Under the heel of an exoskeleton boot, a plate has to close the pocket in which a steel-pinned tongue swings 10° each way. The heel block above it is 56 mm long and 52 wide with 5 mm corners. From the middle of its front edge, its M4 threads lie 6 mm back and 19 to each side, and 49 back and 21 to each side. The tongue's 8 mm pin stands 38 mm back and reaches 2.5 mm below the block, where it needs its lower support. The tongue rests on the plate with 430 N in walking and rubs on it. A rubber heel piece is glued underneath, and nothing may stand out into it; allow at most 4 mm of height. Yearly need: 40.

The screw heads decide the thickness. An M4 countersunk head is 2.48 mm high and lies 0.1 mm under the face, so 3 mm is the next sheet size that swallows it. The same 3 mm covers the pin's 2.5 mm reach.

The plate is cut by laser from 7075 to the block's outline. The pin's hole is reamed to 8.03 mm, since a laser-cut edge is too rough to locate a pin that takes the foot's side loads. Hard anodising gives the tongue a surface to rub on. The reamed hole is plugged meanwhile: a layer of 50 µm would narrow it by about as much, to 7.98 mm, and shut the pin out. While the heel is on the ground, rubber backs nearly all of the underside, so the 430 N presses the plate rather than bending it. Once the heel lifts, the plate hangs on its screws and does bend. If the front pair, 38 mm apart, and the front half of the plate take it all, that is 430 × 38 / 4 = 4085 N mm on 28 × 3² / 6 = 42 mm³, or 97 MPa. That comes and goes with each step, so fatigue sets the limit and not the yield near 500: the stress swings by 49 MPa either way about a mean of 49. Hard-anodised 7075 stands about 60 either way about nil, and so 60 × (1 − 49 / 570) = 55 about that mean. It holds, with little to spare.

The tight spot is at the rear pair of screws: their countersinks come within 0.4 mm of the plate's sides. The screws hold the plate up against the block. Tightening presses each head into its countersink with about 3 kN, on a ring of 47 mm², or 64 MPa. Even if one pair carried the whole 430 N with the heel lifted, its 215 N a screw would be small beside that. 7075 bears it, so I accept that thin edge.

The model, in CadQuery:

```python
"""Sole plate.

x runs toward the back, from 1 mm in front of the middle of the front edge; z runs up from the underside, where the screw heads lie.
"""

import cadquery as cq

FIT = 0.03
YAW_X = 39
YAW_PIN = 8
BLOCK_X = (1, 57)
BLOCK_W = 52
SOLE_PLATE_T = 3
HEEL_SCREWS = [(x, side * y) for x, y in ((7, 19), (50, 21)) for side in (-1, 1)]
THREAD = {2.5: (0.45, 2.9), 3: (0.5, 3.4), 4: (0.7, 4.5), 5: (0.8, 5.5), 6: (1, 6.6), 8: (1.25, 9)}
SUNK_HEAD, SUNK = {4: (8.96, 2.48, 2.5)}, 0.1


def countersunk(body, m, points):
    """Clearance holes for ISO 10642 heads, which lie just under the face."""
    clear, mouth_d = THREAD[m][1], SUNK_HEAD[m][0] + 2 * SUNK
    return body.pushPoints(points).cskHole(clear, mouth_d, 90)


plate = (
    cq.Workplane("XY")
    .center(sum(BLOCK_X) / 2, 0)
    .rect(BLOCK_X[1] - BLOCK_X[0], BLOCK_W)
    .extrude(SOLE_PLATE_T)
    .edges("|Z")
    .fillet(5)
)
plate = countersunk(plate.faces("<Z").workplane(origin=(0, 0, 0)), 4, HEEL_SCREWS)
plate = plate.faces(">Z").workplane(origin=(YAW_X, 0, SOLE_PLATE_T)).hole(YAW_PIN + FIT)

result = plate
```
